- One of two end brackets that hold a cross bar between the side plates of a switch mechanism. The bar carries a rubber buffer that stops a falling latch.
- Datum: the middle of the bar's face, on the buffer's side. The bar is 40 wide and 12.7 thick. The blow drives it away from the bracket, 27° above horizontal; its face is square to that.
- The bracket joins that face for good, flush with the bar's end, and lies flat inside a side plate 4.76 thick.
- The plate has two 11 mm holes for M10 bolts, put in from outside: 52.3 from the datum on the buffer's side, one 26.7 below it and one 3.3 above. There is no room for nuts inside.
- Worst blow on one bracket: 4,200 N of the buffer's 5,000 N, 10,000 times.
- 2,000 a year.

With no room for nuts, the bracket itself must hold the threads, and that sets its thickness: 7.94 plate gives M10 about five full turns.

It is a flat piece of S235, laser-cut and tapped. One edge is 40 long and slopes to match the bar's face, so that the whole width can be welded. The blow pulls on that joint: 4,200/(40 × 7.94) = 13 MPa.

From there the outline widens to the two holes, with its edges 12 from their centres and corners rounded to 12. The blow's line passes 13.6 from the middle of the bolts, so it also twists the pair, and the worse-loaded bolt takes just under 4 kN. That is about 50 MPa on the bracket's hole and 80 MPa on the thinner side plate's.

The shape is the same on both faces, so one part serves either end of the bar. It is painted after welding, and the bolted face stays bare so that the joint doesn't settle.

The part in FreeCAD (millimetres):

```python
"""Buffer cheek. Welded on the buffer bar, flush with its end; the origin lies level with the buffer's foot."""

from math import acos, atan2, cos, degrees, dist, radians, sin
import FreeCAD as App
import Part
from FreeCAD import Vector


def polar(centre, radius, angle):
    return centre[0] + radius * cos(radians(angle)), centre[1] + radius * sin(radians(angle))


def heading(a, b):
    return degrees(atan2(b[1] - a[1], b[0] - a[0]))


def knee(a, to_a, b, to_b):
    """Where two links from a and b meet, right of the line from a to b."""
    span = dist(a, b)
    return polar(a, to_a, heading(a, b) - degrees(acos((to_a**2 + span**2 - to_b**2) / (2 * to_a * span))))


O = (0, 0)
SHAFT = (97, 666)
SWING = 28.5
DRIVE_ARM = 60
ARM_OPEN = -14
DRIVE_PIN = polar(SHAFT, DRIVE_ARM, ARM_OPEN)
ROLLER_D = 22
CAM = (150, 385)
MAIN_LINK, GUIDE_LINK, LINK_NOSE = 234, 56, 12
LATCH_PIVOT = (78, 498)
LATCH_ARM = 61
LATCH_SET = -89
LATCH_HUB = 16
LATCH_PIN = polar(LATCH_PIVOT, LATCH_ARM, LATCH_SET)


def knee_at(swing):
    """The cam's roller, with the trip latch set and the main shaft turned so far."""
    return knee(LATCH_PIN, GUIDE_LINK, polar(SHAFT, DRIVE_ARM, ARM_OPEN + swing), MAIN_LINK)


KNEE_CLOSED = knee_at(SWING)
CAM_R = dist(CAM, KNEE_CLOSED) - ROLLER_D / 2
BUFFER_D = 40
BUFFER_H = 25
BUFFER_CHEEK_T = 7.94
BUFFER_BOLTS, BUFFER_EDGE = [(66, 436), (66, 466)], 12
FALLEN_KNEE = knee(DRIVE_PIN, MAIN_LINK, CAM, CAM_R + ROLLER_D / 2)  # tripped, with the roller beside the cam's dwell
FALLEN_PIN = knee(LATCH_PIVOT, LATCH_ARM, FALLEN_KNEE, GUIDE_LINK)
BUFFER_WAY = heading(LATCH_PIVOT, FALLEN_PIN) - degrees(acos((LATCH_HUB - LINK_NOSE) / LATCH_ARM))  # square to the flank of the latch's arm
BUFFER = polar(FALLEN_PIN, LINK_NOSE + BUFFER_H, BUFFER_WAY)

bolts = [(y - BUFFER[0], z - BUFFER[1]) for y, z in BUFFER_BOLTS]
(y, low), (_, high), edge = *bolts, BUFFER_EDGE
upper, lower = (polar(O, BUFFER_D / 2, BUFFER_WAY + side * 90) for side in (-1, 1))

corners = [(y - 2 * edge, low - edge), (y + edge, low - edge), (y + edge, high + edge)]
points = [Vector(*p) for p in (upper, lower, *corners, upper)]
part = Part.Face(Part.makePolygon(points)).extrude(Vector(0, 0, BUFFER_CHEEK_T))

middles = [Vector(u, v, BUFFER_CHEEK_T / 2) for u, v in corners]
part = part.makeFillet(edge, [e for e in part.Edges if any(e.CenterOfMass.distanceToPoint(m) < 0.01 for m in middles)])

for u, v in bolts:
    part = part.cut(Part.makeCylinder(10 / 2, BUFFER_CHEEK_T + 2, Vector(u, v, -1)))

result = part
Part.show(result)
```
